Middle stage of a small worm drive: it takes the motion from a worm and passes it to a larger gear. Heights in mm from the top of the fixed boss that it runs on.

1. Pin: fixed, 4 mm, upright. The boss is 8 mm across; the floor lies at −3.8, and a fixed eye above starts at 14.1.
2. Worm: brass, one start, right hand, module 0.8, pitch diameter 6.8, 7,200 rpm. Its level axis passes 17.1 from the pin at height 10.7.
3. Driven gear: nylon, 54 teeth, module 1, 20 degrees, 36.0 from the pin, from −1.0 to 6.0. Its teeth reach radius 28.
4. Ratios: 34:1 from the worm, 3:1 to the gear.
5. Torque at the driven gear: 1.2 N m steady, 2.0 peak, both ways.
6. Greased once, in a closed room.
7. 100,000 a year.

The ratios fix 34 and 18 teeth. I put both on one acetal piece, which runs well on the steel pin and against brass and nylon.

The 29 mm wheel overlaps the driven gear in plan, so it sits above it, with 0.7 mm between their faces. The pinion below is 8 mm long and covers the gear's whole 7 mm width. At peak its teeth carry 2.0 N m / 27 mm = 74 N, which bends them to about 74 / (7 x 1 x 0.31) = 34 MPa.

The wheel's teeth are helical at 6.8 degrees, the worm's lead angle. They would have to unscrew from a mould, so the piece is moulded with a plain rim and the teeth are hobbed on the bore. The pinion's straight teeth are moulded.

Rings are cored out from both ends, leaving a 1.8 mm web and about 2 mm under both sets of teeth, so that thick plastic doesn't sink and pull the pinion's teeth out of round. The wheel's plain rim is thicker: 14.5 - 10.6 = 3.9 mm until it is hobbed. Fed through the web, which freezes first, it could hold voids just where the teeth are cut, so the mould must have its gates on that rim's upper face, three of them evenly spaced. The bore is 4.12 mm at its narrowest. The hub ends short of the pinion's face and rides on the boss.

CAD program (CadQuery, mm):

```python
"""Compound gear. The pin's axis is x = y = 0, and the top of its boss is z = 26.8; the worm runs along x, on the -y side."""

import math
import cadquery as cq

RIB_DRAFT = 0.6
DRIVE_TURN = -10
SPUR_M, GEAR_TEETH, PINION_TEETH, WORM_M, WHEEL_TEETH, WORM_D = 1, 54, 18, 0.8, 34, 6.8
BACKLASH = 0.1  # off each tooth; the worm's centre distance may close by 0.19 before it binds
SPUR_RATIO, LEAD_ANGLE = GEAR_TEETH / PINION_TEETH, math.degrees(math.asin(WORM_M / WORM_D))
WHEEL_M = WORM_M / math.cos(math.radians(LEAD_ANGLE))  # the module in the wheel's plane, and along the worm
MOTOR_V = -45
MOTOR_Z = 37.5
WHEEL_V = MOTOR_V + (WORM_D + WHEEL_M * WHEEL_TEETH) / 2
WHEEL_U = math.sqrt((SPUR_M * (GEAR_TEETH + PINION_TEETH) / 2) ** 2 - WHEEL_V**2)
PINION_Z = (25.5, 33.5)
WHEEL_Z = (33.5, 40.5)
PIN_D = 4
PIN_BOSS_Z = 26.8


def half_section(*points):
    """A profile of (radius, height) to revolve about z."""
    return cq.Workplane("XZ").polyline(points).close()


def polar(r, degrees):
    return r * math.cos(math.radians(degrees)), r * math.sin(math.radians(degrees))


def hoop(r0, r1, z0, z1):
    """The section of a round rib with draft on both sides, rooted at z0."""
    lean = abs(z1 - z0) * math.tan(math.radians(RIB_DRAFT))
    return half_section((r0, z0), (r1, z0), (r1 - lean, z1), (r0 + lean, z1))


def toothed(module, teeth, z, turn=0):
    """An involute wheel of 20 degrees pressure angle, with a tooth at the angle turn."""
    pitch, pressure = module * teeth / 2, math.radians(20)
    base, tip, root = pitch * math.cos(pressure), pitch + module, pitch - 1.25 * module
    involute = lambda angle: math.tan(angle) - angle
    half = lambda r: math.degrees((math.pi * module / 2 - BACKLASH) / (2 * pitch) + involute(pressure) - involute(math.acos(min(base / r, 1))))
    radii = (root, pitch, tip)
    profile = cq.Workplane("XY", origin=(0, 0, z)).moveTo(*polar(root, turn - 360 / teeth + half(root)))
    for k in range(teeth):
        middle = turn + 360 * k / teeth
        rising, falling = [polar(r, middle - half(r)) for r in radii], [polar(r, middle + half(r)) for r in radii[::-1]]
        profile = profile.lineTo(*rising[0]).threePointArc(*rising[1:]).lineTo(*falling[0]).threePointArc(*falling[1:])
    return profile.close()


bearing = math.degrees(math.atan2(WHEEL_V, WHEEL_U))
pinion_turn = bearing + 180 + 180 / PINION_TEETH + (bearing + DRIVE_TURN) * SPUR_RATIO
(low, high), twist = WHEEL_Z, math.degrees(math.tan(math.radians(LEAD_ANGLE)) / (WHEEL_M * WHEEL_TEETH / 2))  # degrees a mm
hub_z, web, bore = PIN_BOSS_Z + 0.05, (WHEEL_Z[0], WHEEL_Z[0] + 1.8), PIN_D / 2 + 0.06

pinion = toothed(SPUR_M, PINION_TEETH, PINION_Z[0], pinion_turn).extrude(PINION_Z[1] - PINION_Z[0])
wheel = toothed(WHEEL_M, WHEEL_TEETH, low, -90 - twist * (MOTOR_Z - low)).twistExtrude(high - low, twist * (high - low))
pin_hole = half_section(
    (0, hub_z), (bore + 0.35, hub_z), (bore + 0.06, hub_z + 0.3), (bore, web[0]), (bore + 0.07, WHEEL_Z[1]), (0, WHEEL_Z[1])
)

result = (
    pinion.union(wheel)
    .cut(hoop(3.7, 5.7, PINION_Z[0], web[0]).revolve(360, (0, 0, 0), (0, 1, 0)))
    .cut(hoop(3.7, 10.6, WHEEL_Z[1], web[1]).revolve(360, (0, 0, 0), (0, 1, 0)))
    .cut(cq.Workplane("XY", origin=(0, 0, PINION_Z[0])).circle(4).extrude(hub_z - PINION_Z[0]))
    .cut(pin_hole.revolve(360, (0, 0, 0), (0, 1, 0)))
)
```
